This shaft carries the drive of a robot's last axis through the middle of its wrist reducer, from a belt pulley to a mitre gear. Positions run along the shaft from the gear-side face of the first bearing. Two bearings, 8 x 16 x 5 mm, lie at 0 to 5 and at 55 to 60. The mitre gear, with its shims, has an 8 mm bore and reaches from 0 back to -12; its key is centred at -5. A guide disc and the pulley, both for an 8 mm shaft, fill 40 to 54.5, with the belt's middle at 46. Between bearing and disc the shaft runs in a rotating bore of 10.5 mm. Both keys are 2 mm wide and 8 long. The worst torque is 0.84 N m, when the brake slips, with 100 N of belt pull at about 3,000 rpm. Make 800 a year.

Everything on this shaft slides on from one end or the other, so it is thickest in the middle. It is turned from 42CrMo4, 71 mm long and 7.98 mm in diameter under gear and pulley, so that they go on by hand. For the bearings that would be 0.02 mm too loose: the belt always pulls the same way while the shaft turns, so their inner rings would creep and wear it. Their seats, at 0 to 5 and 55 to 60, are therefore ground to 8 h5 (7.994 to 8.000 mm), on which the bearings go with a light push; the model has them at 7.997 mm, the middle of that. The pulley slides on over the second seat, so its bore must be no smaller than 8.000 mm.

A 10 mm collar from 5 to 40 gives the first bearing and the guide disc a shoulder each. It leaves 0.25 mm all round in the reducer's bore, which is why it is no thicker.

Two keyseats are milled 1.2 mm deep, centred at -5 and 46. With the seat taken off the diameter, 6.8 mm remain, and 0.84 N m gives 16 × 840 / (π × 6.8³) = 14 MPa. The belt pulls between the bearings, 11.5 mm from the middle of the second, and adds about 29 MPa of bending at the keyseat. The shaft ends at -11, inside the gear, so it stays clear of the mating one. It is blackened against rust.

The part in CadQuery (millimetres):

```python
"""Cross shaft. Its gear end is at z = 0, so the first bearing's gear-side face is at z = 11."""

import cadquery as cq

LEAD_IN = 0.5

CENTRE_GEAR_BORE = 70
CENTRE_GEAR_KEY = (10, 3.3)
WRIST_MODULE = 1
WRIST_PINION = 18
RING_GEAR = 70
PULLEY_W = 10
RIM_T = 1
SLIP = 0.02
BELTS = (90, 103)  # where the guide discs of the last two axes' pulleys begin
WRIST_COVER_SEAT = 118
DRIVE_LINE = (WRIST_MODULE * (WRIST_PINION + RING_GEAR) / 2, 0)  # the mating mitre gear's axis
MITRE_H = 19
MITRE_KEY = 14
WRIST_SHAFT = 8
BEARING_688 = (8, 16, 5)


def key_size(d):
    """Width of the parallel key for a shaft, and depth of the hub's keyway, DIN 6885; hollow shafts take a smaller key."""
    return {8: (2, 1), 11: (4, 1.8), 16: (5, 2.3), 17: (3, 1.4), 19: (6, 2.8), 50: (4, 2.2), 56: (4, 1.8), CENTRE_GEAR_BORE: CENTRE_GEAR_KEY}[d]


def key_top(d):
    return d / 2 + key_size(d)[1] - 0.2


def keyseat(d, z, length):
    """The seat of a square key whose middle is at z."""
    w = key_size(d)[0]
    floor = key_top(d) - w
    return cq.Workplane("YZ", origin=(floor, 0, z)).slot2D(length, w, 90).extrude(d / 2 + 1 - floor)


CROSS_START = DRIVE_LINE[0] + 8
CROSS_COLLAR = (DRIVE_LINE[0] + MITRE_H + BEARING_688[2] - CROSS_START, BELTS[1] - CROSS_START)
CROSS_L = WRIST_COVER_SEAT + BEARING_688[2] - CROSS_START
CROSS_R = (WRIST_SHAFT - SLIP) / 2
CROSS_SEAT_R = (WRIST_SHAFT - 0.003) / 2  # the bearings' seats, in the middle of 8 h5
CROSS_SEATS = (CROSS_COLLAR[0] - BEARING_688[2], CROSS_L - BEARING_688[2])  # where they begin
CROSS_PROFILE = [(0, 0), (CROSS_R - LEAD_IN, 0), (CROSS_R, LEAD_IN), (CROSS_R, CROSS_SEATS[0]), (CROSS_SEAT_R, CROSS_SEATS[0]), (CROSS_SEAT_R, CROSS_COLLAR[0]),
                 (5, CROSS_COLLAR[0]), (5, CROSS_COLLAR[1]), (CROSS_R, CROSS_COLLAR[1]), (CROSS_R, CROSS_SEATS[1]), (CROSS_SEAT_R, CROSS_SEATS[1]),
                 (CROSS_SEAT_R, CROSS_L - LEAD_IN), (CROSS_SEAT_R - LEAD_IN, CROSS_L), (0, CROSS_L)]
CROSS_KEYS, CROSS_KEY_L = (DRIVE_LINE[0] + MITRE_KEY - CROSS_START, CROSS_COLLAR[1] + RIM_T + PULLEY_W / 2), 8

piece = cq.Workplane("XZ").polyline(CROSS_PROFILE).close().revolve(360, (0, 0, 0), (0, 1, 0))
for z in CROSS_KEYS:
    piece = piece.cut(keyseat(WRIST_SHAFT, z, CROSS_KEY_L))

result = piece
```
